Two equal spur stages in a small gear case slow the motor that swings a prosthetic thumb, 2:1 each, and this is the large gear of both. It meshes with a 15-tooth steel pinion of module 0.3 and 20° pressure angle at 6.75 mm centres, and is pressed on a steel shaft of 2.02 mm. The case leaves a round room of 10.2 mm about its axis and, at the tighter stage, 2 mm along it. The second stage is the harder loaded, with 17 mN m at the motor's current limit; the first runs at up to 8,000 rpm, greased and closed in. Each hand takes two, so 300 are made a year.

The 2:1 ratio and the 6.75 mm centres give 30 teeth of module 0.3, with a pitch circle of 9 mm. Over the tips the gear measures 9.6 mm, which leaves 0.3 mm to the case all round.

The load is small: 17 mN m / 4.5 mm = 3.8 N on a tooth. With a face of 1.8 mm and a form factor of 0.36, the root sees 3.8 / (1.8 × 0.3 × 0.36) = 20 MPa. Brass is ample for that. It hobs cleanly at this fine pitch and runs well against a steel pinion. The 1.8 mm face leaves 0.2 mm of the 2 mm room as play.

The bore is reamed to 2.00 mm, so the 2.02 mm shaft holds by its press fit and no key or hub is needed. The teeth are 0.03 mm thinner than standard, to give running play. Both stages use the same gear, which makes one set-up serve all 300.

The part in CadQuery (millimetres):

```python
"""Transfer gear."""

import math
import cadquery as cq

RUN = 0.03
SPUR_MODULE = 0.3
SPUR_ANGLE = 20
GEAR_TEETH = 30
SPUR_W = 1.8
SPUR_BORE = 2


def polar(radius, degrees):
    return radius * math.cos(math.radians(degrees)), radius * math.sin(math.radians(degrees))


def gear_outline(module, teeth, pressure_angle, backlash, shift=0):
    """Involute teeth, the first one centred on x."""
    pitch_r, slope = module * teeth / 2, math.radians(pressure_angle)
    base_r, middle_r = pitch_r * math.cos(slope), pitch_r + shift * module
    root_r, tip_r = middle_r - 1.25 * module, middle_r + module
    thickness = module * (math.pi / 2 + 2 * shift * math.tan(slope)) - backlash

    def roll(r):
        angle = math.acos(min(base_r / r, 1))
        return math.tan(angle) - angle

    def flank(r, tooth, side):
        half = thickness / (2 * pitch_r) + roll(pitch_r) - roll(r)
        return polar(r, tooth * 360 / teeth + side * math.degrees(half))

    outline = cq.Workplane("XY").moveTo(*flank(root_r, 0, -1))
    for k in range(teeth):
        if k > 0:
            outline = outline.lineTo(*flank(root_r, k, -1))
        outline = (
            outline.threePointArc(flank(middle_r, k, -1), flank(tip_r, k, -1))
            .lineTo(*flank(tip_r, k, 1))
            .threePointArc(flank(middle_r, k, 1), flank(root_r, k, 1))
        )
    return outline.close()


teeth = GEAR_TEETH

result = (
    gear_outline(SPUR_MODULE, teeth, SPUR_ANGLE, RUN)
    .extrude(SPUR_W)
    .faces(">Z")
    .workplane(origin=(0, 0, SPUR_W))
    .hole(SPUR_BORE)
)
```
